The shoulder cap of a hospital robot overhangs the back, and staff hold it there to push. This part closes the overhang from below and lets cooling air in.

Seen from above, mm from the robot's upright axis, x forward:
- Cap's inner face: 35 mm radius about (−108,±168), joined by a back of 897 mm radius that reaches x = −159.5, all at the cap's lower edge. The face leans in as it rises, by about 0.3 mm over the first 2 mm. The part is held along this edge.
- Torso's inner face: flat at x = −101, with 24 mm corners about (−77,±178). Inside it the way must stay open for the air.
- Nothing is needed ahead of x = −77.
- Height: at most 3 mm above the cap's lower edge.
- Air: at least 800 mm², hidden from above.
- Load: fingers pressing up with 10 N; the push itself goes into the cap.
- Same paint and flame rating as the cap. 100 a year.

Nothing here needs a third dimension, so the part is a flat crescent, routed from 2 mm ABS V0 with a 4 mm cutter and painted with the cap. A laser would melt the edges and give off poisonous fumes, hydrogen cyanide among them. The same plastic as a cap of ABS bonds and moves with it.

The outer edge follows the cap's inner face, about 0.55 mm inside it at the plate's lower face. The cap leans in by about 0.3 mm over the plate's thickness, which leaves about 0.25 mm of play for the bond at the top. With only 0.25 mm at the lower face, the plate would have no play left at its top and might jam before it is home. The inner edge follows the torso's inner face, so the plate covers the top of the torso's wall and leaves the inside open. Corners are rounded 2 mm, which also removes the slivers where the two outlines meet.

Five slots of 5 × 40 mm, in a row at x = −122, open about 970 mm². Between them stand 10 mm bridges. Ten newtons at the inner edge act 21 mm from the row; with two bridges carrying it, that is 16 MPa, which ABS bears.

The part in CadQuery (millimetres):

```python
"""Grip plate."""

import math
import cadquery as cq

SHOULDER_PLAN = ((42, 125, 58), (-77, 178, 27), (800, 700, 0))
CAP_PLAN = ((42, 125, 58), (-108, 168, 38), (800, 700, 900))
SHELL = 3
GRIP_T, GRIP_SLOTS, GRIP_SLOT = 2, [(-122, y) for y in (-100, -50, 0, 50, 100)], (5, 40)  # air inlet under the overhang
TIP_R = 2


def meet(a, ra, b, rb):
    """The point at distance ra from a and rb from b, to the left of the way from a to b."""
    way, gap = (b - a).normalized(), (b - a).Length
    along = (gap**2 + ra**2 - rb**2) / (2 * gap)
    return a + way * along + cq.Vector(-way.y, way.x) * math.sqrt(ra**2 - along**2)


def beyond(centre, p, distance):
    """The point at a distance past p, seen from the centre."""
    q = p + (p - centre).normalized() * distance
    return q.x, q.y


def low(p):
    return p[0], -p[1]


def make_grip_plate():  # closes the cap's overhang from below
    inset = SHELL + 0.55  # the cap leans in by 0.3 over the plate's thickness, and 0.25 is left for the bond
    front, rear, (_, side_bow, rear_bow) = CAP_PLAN
    nose, corner = cq.Vector(*front[:2]), cq.Vector(*rear[:2])
    side_centre = meet(nose, side_bow - front[2], corner, side_bow - rear[2])
    rear_centre = meet(corner, rear_bow - rear[2], cq.Vector(*low(rear)), rear_bow - rear[2])
    side_r, rear_r, corner_r = side_bow - inset, rear_bow - inset, rear[2] - inset

    x, y, r = SHOULDER_PLAN[1]
    shoulder, shoulder_r = cq.Vector(x, y), r - SHELL
    tip = meet(side_centre, side_r - TIP_R, shoulder, shoulder_r + TIP_R)

    rear_end = beyond(rear_centre, corner, corner_r)
    side_end = beyond(side_centre, corner, corner_r)
    tip_outer = beyond(side_centre, tip, TIP_R)
    tip_inner = beyond(shoulder, tip, -TIP_R)
    flat_end = (x - shoulder_r, y)

    plate = (
        cq.Workplane("XY")
        .moveTo(*low(rear_end))
        .radiusArc(rear_end, rear_r)
        .radiusArc(side_end, corner_r)
        .radiusArc(tip_outer, side_r)
        .radiusArc(tip_inner, TIP_R)
        .radiusArc(flat_end, -shoulder_r)
        .lineTo(*low(flat_end))
        .radiusArc(low(tip_inner), -shoulder_r)
        .radiusArc(low(tip_outer), TIP_R)
        .radiusArc(low(side_end), side_r)
        .radiusArc(low(rear_end), corner_r)
        .close()
        .extrude(GRIP_T)
    )
    slots = cq.Workplane("XY").pushPoints(GRIP_SLOTS).slot2D(*GRIP_SLOT[::-1], angle=90).extrude(GRIP_T)
    return plate.cut(slots)


result = make_grip_plate()
```
